The frame of a tracked mower is made of 50 mm square steel tube with 2.5 mm walls. M8 bolts go right through it to hold brackets and the fuel tank. Tightened on the bare tube, they would draw its walls together and work loose.

- Support the tube's walls at each bolt against a clamping force of 17 kN.
- Let an M8 bolt through with normal clearance, 9 mm.
- Both outer faces of the tube must stay flat for the parts that bolt on.
- Keep water from getting into the tube past the bolt.
- The frame is welded mild steel, coated afterwards.
- Quantity: 1,800 a year, six to a frame.

The clamping force has to go from one face to the other without passing through the thin walls. A piece of round tube through the rail does that. Welded in at both ends, it also seals the rail.

The bore is 9 mm for the bolt. With a 2.5 mm wall the outside is 14 mm, and the section is π/4 x (14² - 9²) = 90 mm². At 17 kN that is 188 MPa, within the 235 of S235. A 1.5 mm wall would leave 49 mm² and yield.

The length is 50 mm, the same as the rail, so the welded ends can be ground flush. Precision tube already has the right bore, and each liner needs only a saw cut.

CAD program (FreeCAD, mm):

```python
"""Small liner."""

import FreeCAD as App
import Part
from FreeCAD import Vector

CLEAR = {3: 3.4, 4: 4.5, 5: 5.5, 6: 6.6, 8: 9, 10: 11, 12: 13, 16: 17}  # clearance holes
RAIL = 50
LINER_WALL = 2.5  # tubes welded through the rails keep bolts from crushing them
LINER_D = {d: CLEAR[d] + 2 * LINER_WALL for d in (8, 10, 12)}

bolt = 8

outer = Part.makeCylinder(LINER_D[bolt] / 2, RAIL)
bore = Part.makeCylinder(CLEAR[bolt] / 2, RAIL)

result = outer.cut(bore)
Part.show(result)
```
